A fuel cell stack in a drone is clamped between two of these parts, which must press evenly on a face 110 mm wide and 200 mm high. From the middle of that face, eight M4 tie rods pass at 61.5 mm to either side and at 28 and 84 mm up and down; each ends 16.9 mm beyond the face, bears 1,670 N, and needs 10.8 mm of its length for a 12 mm spring column and nut. A valve with a G1/8 thread, 8 mm long, screws in on the centre line 84 mm up, over an O-ring of 11 mm bore that seals on the face, and brackets and covers are fixed to the outer side, 16 mm out, by M4 screws 50 mm to either side at the rods' heights; mass counts, and 200 are needed yearly.

The plate must stay flat under 13 kN and yet be light, so it is ribbed where the load runs. I mill it from 7075-T6: ribs and lugs first, then the sealing face.

Each pair of rods pulls on two 14 mm lugs, 5.5 mm thick, which leaves the rods' ends room for spring and nut. A rib 7 mm wide and 16 mm high joins the lugs across the plate. With the 2.5 mm floor it bends to 56.8 N m / 444 mm³ = 128 MPa and bows by about 0.2 mm.

Between these ribs lie six pockets with 8 mm corners, parted by 2 mm walls. Four slots lighten the top and bottom edges.

The port would cut right through the upper rib, so a 22 mm pad surrounds it and also seats the valve. The M4 holes for brackets and covers are tapped into the ends of the ribs, where there is full depth.

The part in CadQuery (millimetres):

```python
"""End plate."""

import cadquery as cq


def both(points):
    """The points and their mirror images in x."""
    return [(side * p[0], *p[1:]) for p in points for side in (1, -1)]


CLEAR = {3: 3.4, 4: 4.5, 5: 5.5, 6: 6.6}  # clearance holes
CELL_DEPTH = 110
CELL_HEIGHT = 200
END_PLATE, END_FLOOR, END_RIB, ROD_RIB, END_CORNER, END_SLOT, END_SLOT_PITCH = 16, 2.5, 2, 7, 8, (42, 10.5), 60
ROD_X = 61.5
ROD_ROWS = (-84, -28, 28, 84)
ROD_LUG = 14
ROD_SEAT = 5.5
END_SCREW_X = 50
PORT_Y = 84
PORT_D = 9.73
PORT_PAD = 22


def level(z):
    return cq.Workplane("XY", origin=(0, 0, z))


END_SCREWS = both([(END_SCREW_X, y) for y in ROD_ROWS])
RODS = both([(ROD_X, y) for y in ROD_ROWS])


def rounded_block(height):
    return level(0).rect(CELL_DEPTH, CELL_HEIGHT).extrude(height).edges("|Z").fillet(3)


def make_end_plate():
    """z = 0 lies toward the cells, y is up on the right plate."""
    pitch, width = ROD_ROWS[1] - ROD_ROWS[0], CELL_DEPTH / 2 - 1.5 * END_RIB
    lugs = level(0).pushPoints([(0, y) for y in ROD_ROWS]).slot2D(2 * ROD_X + ROD_LUG, ROD_LUG).extrude(ROD_SEAT)
    seat = (
        rounded_block(ROD_SEAT)
        .union(lugs)
        .edges("|Z")
        .filter(
            lambda e: abs(abs(e.Center().x) - CELL_DEPTH / 2) < 0.01 and abs(e.Center().y) < CELL_HEIGHT / 2 - 4
        )
        .fillet(5)
    )
    pockets = (
        level(END_FLOOR)
        .rarray(width + END_RIB, pitch, 2, len(ROD_ROWS) - 1)  # between the ribs that join the rods' lugs
        .rect(width, pitch - ROD_RIB)
        .extrude(END_PLATE)
        .cut(level(0).center(0, PORT_Y).circle(PORT_PAD / 2).extrude(2 * END_PLATE))  # the valve's seat
        .edges("|Z")
        .fillet(END_CORNER)
    )
    slots = (
        level(END_FLOOR)
        .rarray(END_SLOT_PITCH, ROD_ROWS[-1] + CELL_HEIGHT / 2 + 1, 2, 2)
        .slot2D(*END_SLOT)
        .extrude(END_PLATE)
    )
    return (
        seat.union(rounded_block(END_PLATE))
        .cut(pockets)
        .cut(slots)
        .copyWorkplane(level(END_PLATE))
        .pushPoints(RODS)
        .hole(CLEAR[4])
        .pushPoints(END_SCREWS)
        .hole(4)
        .pushPoints([(0, PORT_Y)])
        .hole(PORT_D)
    )


result = make_end_plate()
```
